Two of these carry the tractor's lower links on a cultivator, 800 a year in all. Each stands fore and aft on the front face of a cross member 50 mm high.

Heights from that member's bottom edge:
- lower link pin, with a 24 mm stud, 51 mm below;
- M16 bolt for the mast's foot, 25 mm above, on the same vertical line as the pin.

How far this line lies ahead of the cross member is open. The mast's foot is a 50 mm wide bar, leaning 8.5° forwards and ending 25 mm below its bolt. It lies flat on the inner side and must clear the joint to the cross member.

The link pulls forwards with 3.8 kN, 28.5 mm outside the outer face. The pin's shoulder needs a flat seat 36 mm across. Expect mud, stones and weather.

Because the link pulls beside the lug and not in its plane, thickness matters most. With 15 mm S355 the pull acts 36 mm from the lug's middle. Over the 50 mm high joint that is 3,800 × 36 / 1,875 mm³ = 73 MPa. The pin also sits 76 mm below the joint's middle, which adds 3,800 × 76 / 6,250 mm³ = 46 MPa, and the plain pull adds 5 MPa. The worst corner sees 124 MPa, about a third of the steel's yield. An 8 mm plate would see about 330 MPa, close to yield, before any other load.

The width follows from the mast's foot. Its lower rear corner reaches 28 mm behind the bolt. A 75 mm wide bar with the holes on its middle line puts the bolt 37.5 mm ahead of the cross member. That leaves 9 mm, enough to clear a 7 mm weld.

The lug is 140 mm of flat bar, sawn square, with a 17 mm hole for the mast and a 24.5 mm hole for the pin. Below the pin hole about 22 mm of steel remains. It is welded to the cross member and coated with the frame. Stock bar needs only a saw and a drill jig.

CAD program (FreeCAD, mm):

```python
"""Hitch lug."""

from math import cos, radians, tan
import FreeCAD as App
import Part
from FreeCAD import Vector

FLAT_W, FLAT_T = 50, 15
EYE_Z = FLAT_W / 2
M16_HOLE = 17
M24_HOLE = 24.5
HITCH_SPAN, MAST_HEIGHT, MAST_GAP = 400, 360, 52
COLLAR_T = 6
LUG_W, LUG_H, LUG_TOP = 75, 140, 55  # wide enough for the mast's feet to stand clear of the lugs' welds
LUG_Y = HITCH_SPAN / 2 - COLLAR_T - FLAT_T / 2
MAST_T = 12
MAST_LEAN = 8.5
LEG_CRANK = 45
LEG_FOOT = 75
LEG_HEAD = 126
HOLE_END = 25
TOP_END = 30
LEG_OFFSET = LUG_Y - FLAT_T / 2 - MAST_T - MAST_GAP / 2
LEG_RISE = LEG_FOOT + LEG_OFFSET / tan(radians(LEG_CRANK)) + LEG_HEAD - HOLE_END - TOP_END
TOP_PIN_Y = EYE_Z + LEG_RISE * cos(radians(MAST_LEAN))
LOWER_PIN_Y = TOP_PIN_Y - MAST_HEIGHT
LUG_HOLES = [(EYE_Z, M16_HOLE), (LOWER_PIN_Y, M24_HOLE)]

lug = Part.makeBox(LUG_W, LUG_H, FLAT_T, Vector(-LUG_W / 2, LUG_TOP - LUG_H, -FLAT_T / 2))
for height, d in LUG_HOLES:
    lug = lug.cut(Part.makeCylinder(d / 2, FLAT_T + 2, Vector(0, height, -FLAT_T / 2 - 1)))

result = lug
Part.show(result)
```
